We need the running surface for a floor rail that carries a shuttle carriage. Each rail is 10,100 mm long, made as two lengths joined on site at the middle, with a 6.35 mm closing plate at each outer end. The surface lies on a tube 101.6 mm wide whose corners are rounded to 11 mm.

- Polyurethane tyres 100 mm wide run on top, with up to 13 kN a wheel.
- Guide rollers run along both edges. Their faces are 102.8 mm apart and want about 0.6 mm of play a side. They are 24 mm wide and start 1.4 mm below the running face.
- An end stop is held by four M12 screws that reach 22 mm into this part. They sit 28 mm either side of the centre line, 4,920 and 5,020 mm from the rail's middle.

Weld spatter lands on it. Bar comes in 6 m lengths. We build 80 a year.

The tube's rounded corners leave only about 80 mm of flat, too little for a 100 mm tyre. A solid flat on top gives the full width.

I use bright S355 flat, 101.6 × 25.4 mm. Its drawn faces are straight and smooth enough to run on as they come, so the work is sawing, drilling, tapping and bevelling the joint end. That end has a bevel of 8 mm × 45° along the top and both edges: left square, it would give the site weld no depth once that is ground flush. The weld is ground flush on all three, since a bead on an edge would use up the guide rollers' 0.6 mm. The width leaves the 0.6 mm of play between the guide rollers. The thickness just covers the rollers, which end 25.4 mm below the running face.

Each piece is 5,043.65 mm long, half the rail less the end plate, and comes out of one 6 m bar. The four M12 threads go right through, so the stop's screws find their 22 mm in solid steel and not in a tube wall. Soft tyres don't call for hardening.

CAD program (build123d, mm):

```python
"""Rail head, from the joint at the rail's middle (y = 0) toward +Y. Its underside is z = 0, its running face z = 25.4."""

from build123d import *

PLATE = 6.35
RAIL_L = 10100
RAIL_HALF = RAIL_L / 2 - PLATE  # a rail is two lengths, welded on site
RAIL_HEAD = (101.6, 25.4)  # a bright flat on the tube bears the tyres' whole width, and the guide rollers on its edges
JOINT_BEVEL = 8  # for the site weld, which is ground flush on the top and both edges
STOP_Y = 4860
STOP_BOLTS = [(x, y) for x in (-28, 28) for y in (60, 160)]
STANDING = (Align.CENTER, Align.MIN)

with BuildPart() as head:
    with BuildSketch(Plane.XZ):
        Rectangle(*RAIL_HEAD, align=STANDING)
    extrude(amount=-RAIL_HALF)
    chamfer(head.faces().sort_by(Axis.Y)[0].edges().sort_by(Axis.Z)[1:], JOINT_BEVEL)  # all but the lower edge
    with Locations((0, STOP_Y, RAIL_HEAD[1])), Locations(*STOP_BOLTS):
        Hole(12 / 2, RAIL_HEAD[1])

result = head.part
```
